Each of a drone's four rotors turns on a short upright shaft, 2,400 a year in all. Heights count from the lower face of the lower bearing. The two bearings have 15 mm bores and stand at 0 to 9 and 19 to 28 mm, with a spacer between their inner rings. The fixed housing ends at 30 mm, with a 28 mm opening. The motor's bell rests at 37.5 mm on a flat 48 mm across; it is 3.5 mm thick, and the propeller hub lies on it. Both have a 20 mm bore and four M4 screws from above, at 9 by 15 mm from the axis. The rotor lifts with 320 N at 3,600 rpm, while the drive torque goes straight from bell to hub. Both inner rings must be clamped, and spray gets in.

The shaft has to centre bell and hub on the bearings and pass 320 N of lift down into them. I turn it from stainless 303, which machines well and resists the spray.

The seat is 15.01 mm, a light press in both bearings. Above it a 19 mm shoulder rests on the upper inner ring and passes through the housing's opening. The flange is 44 mm across and 7 mm thick. It starts 0.5 mm above the housing and carries the bell, with four M4 threads right through. A 19.96 mm pilot rises 7.5 mm through the bell into the hub and centres both.

An M5 thread in the foot takes a screw and washer. The foot ends 0.3 mm short of the bearing's face, so the washer clamps the rings and not the shaft. Lift hangs on that screw: 320 N on 14.2 mm² adds 23 MPa.

CAD program (build123d, mm):

```python
"""Rotor shaft. z = 0 lies 39 mm below the lower face of the lower bearing."""

import math
from functools import cache
from build123d import *

CORNERS = {"front right": (1, 1), "front left": (-1, 1), "rear left": (-1, -1), "rear right": (1, -1)}
PITCH = {3: 0.5, 4: 0.7, 5: 0.8, 6: 1, 8: 1.25}  # ISO 261 coarse threads
BEARING = (15, 32, 9)  # 6002
BEARING_Z = (39, 58)
SHAFT_TAP = 14
BELL_UNDER = 76.5
PILOT_D = 20
SHAFT_FOOT, SHAFT_FLANGE, SHAFT_TOP = BEARING_Z[0] + 0.3, 69.5, 84
SHAFT_D = 15.01
SHAFT_SKIN = [(7, SHAFT_FOOT), (SHAFT_D / 2, SHAFT_FOOT + 0.5), (SHAFT_D / 2, BEARING_Z[1] + BEARING[2]), (9.5, BEARING_Z[1] + BEARING[2]), (9.5, SHAFT_FLANGE), (22, SHAFT_FLANGE), (22, BELL_UNDER),
              (PILOT_D / 2 - 0.02, BELL_UNDER), (PILOT_D / 2 - 0.02, SHAFT_TOP - 0.5), (PILOT_D / 2 - 0.5, SHAFT_TOP)]
HUB_SCREWS = (9, 15)


def four(x, y):
    return [(sx * x, sy * y) for sx, sy in CORNERS.values()]


def outline(points, inset=0):
    """A face through corners (x, y) or (x, y, radius), moved inward by inset."""
    spots = [Vector(p[0], p[1]) for p in points]
    if sum(a.cross(b).Z for a, b in zip(spots, spots[1:] + spots[:1])) < 0:
        return outline(points[::-1], inset)
    bends, edges = [], []
    for i, point in enumerate(points):
        come, go = (spots[i] - spots[i - 1]).normalized(), (spots[(i + 1) % len(spots)] - spots[i]).normalized()
        turn = math.atan2(come.cross(go).Z, come.dot(go))
        tip = spots[i] + Vector(-come.Y - go.Y, come.X + go.X) * (inset / (1 + come.dot(go)))
        radius = max(point[2] - inset * math.copysign(1, turn), 0.3) if len(point) > 2 else 0
        reach = radius * math.tan(abs(turn) / 2)
        bends.append((tip - come * reach, come, tip + go * reach))
    for i, (start, come, end) in enumerate(bends):
        if (start - bends[i - 1][2]).length > 1e-6:
            edges.append(Edge.make_line(bends[i - 1][2], start))
        if (end - start).length > 1e-6:
            edges.append(Edge.make_tangent_arc(start, come, end))
    return Face(Wire(edges))


def turned(skin, bore=None):
    """The half section of a round piece: (radius, z) up the outside and up the bore."""
    bore = bore or [(0, skin[0][1]), (0, skin[-1][1])]
    return Plane.XZ * outline([*skin, *reversed(bore)])


def facing(point, way=(0, 0, 1)):
    """A place whose z axis points out of a face."""
    return Plane(origin=point, z_dir=way).location


def above(points, z):
    return [facing((x, y, z)) for x, y in points]


def below(points, z):
    return [facing((x, y, z), (0, 0, -1)) for x, y in points]


def holes(places, d, depth):
    with Locations(*places):
        Cylinder(d / 2, depth, align=(Align.CENTER, Align.CENTER, Align.MAX), mode=Mode.SUBTRACT)


def blind_threads(places, d, depth):
    """Tapped holes, drilled three pitches deeper than the thread."""
    holes(places, d, depth)
    holes(places, d - PITCH[d], depth + 3 * PITCH[d])


@cache
def make_rotor_shaft():
    with BuildPart() as shaft:
        revolve(turned(SHAFT_SKIN), Axis.Z)
        blind_threads(below([(0, 0)], SHAFT_FOOT), 5, SHAFT_TAP)
        holes(above(four(*HUB_SCREWS), BELL_UNDER), 4, BELL_UNDER - SHAFT_FLANGE)
    return shaft.part


result = make_rotor_shaft()
```
